On the tail of a servo motor's shaft sits a small carrier for two encoder parts. Datum: the shaft's 8 mm shoulder, distances toward the tail's end.

The tail is 5.98 mm across and 4.5 mm long, with a flat 0.5 mm deep over its last 4 mm. A glass code disc, 29 mm across with an 11 mm bore, 1 mm thick, lies with its near face at 5.5 mm. Its track is at 11.5 mm radius and is read from the far side. After mounting, the disc must still be shifted until the track is within 0.003 mm of the shaft's axis, and only then fixed.

A disc magnet, 8 mm across and 2 mm thick, ends at 7.5 mm in the centre; sensors beyond it count turns by its field. Top speed is 6000 rpm. Nothing may stand out past 8.5 mm, where the optical heads begin. 100,000 a year.

The magnet's field has to reach its sensors, so the hub must not be steel. I turn it from 6061-T6 bar. Bore, spigot and disc seat are cut in one chucking, so the seat runs square to the shaft.

The 6 mm bore slides on the tail with 0.02 mm of play. An M2.5 set screw 2.3 mm from the shoulder presses on the flat. The body round it is 12 mm across, which gives the thread 3 mm of wall.

The disc lies on a flange 18 mm across and 1 mm thick, whose face is at 5.5 mm. The spigot is 10.6 mm in the disc's 11 mm bore: 0.2 mm all round to nudge the track onto the axis before the glue sets.

The spigot also houses the magnet, in a pocket 8.05 mm wide and 2 mm deep, and ends level with it at 7.5 mm.

The model, in CadQuery:

```python
"""Disc hub. Carries the code disc and the turn magnet. Origin: the end on the shaft's shoulder; Z points to the rear."""

import cadquery as cq

EDGE_BREAK = 0.3
TAIL_D = 6
DISC_HUB_D, DISC_HUB_L, DISC_SEAT_D, DISC_SEAT_T, DISC_SPIGOT_L, DISC_SET_Z = 12, 4.5, 18, 1, 2, 2.3
DISC_BORE = 11
DISC_SPIGOT_D = DISC_BORE - 0.4     # room to shift the disc's track onto the axis before its glue sets
TURN_MAGNET_D, TURN_MAGNET_T, GLUE_GAP = 8, 2, 0.05


def turned(points):
    """Revolve a half section (radius, z) about Z."""
    return cq.Workplane("XZ").polyline(points).close().revolve(360, (0, 0, 0), (0, 1, 0))


bore, body, seat, spigot, pocket = TAIL_D / 2, DISC_HUB_D / 2, DISC_SEAT_D / 2, DISC_SPIGOT_D / 2, (TURN_MAGNET_D + GLUE_GAP) / 2
face = DISC_HUB_L + DISC_SEAT_T
end = face + DISC_SPIGOT_L
hub = turned([(bore + EDGE_BREAK, 0), (body - EDGE_BREAK, 0), (body, EDGE_BREAK), (body, DISC_HUB_L), (seat, DISC_HUB_L), (seat, face), (spigot, face),
              (spigot, end - EDGE_BREAK), (spigot - EDGE_BREAK, end), (pocket, end), (pocket, end - TURN_MAGNET_T), (bore, end - TURN_MAGNET_T), (bore, EDGE_BREAK)])
set_hole = cq.Workplane("YZ").center(0, DISC_SET_Z).circle(2.5 / 2).extrude(-body)

result = hub.cut(set_hole)
```
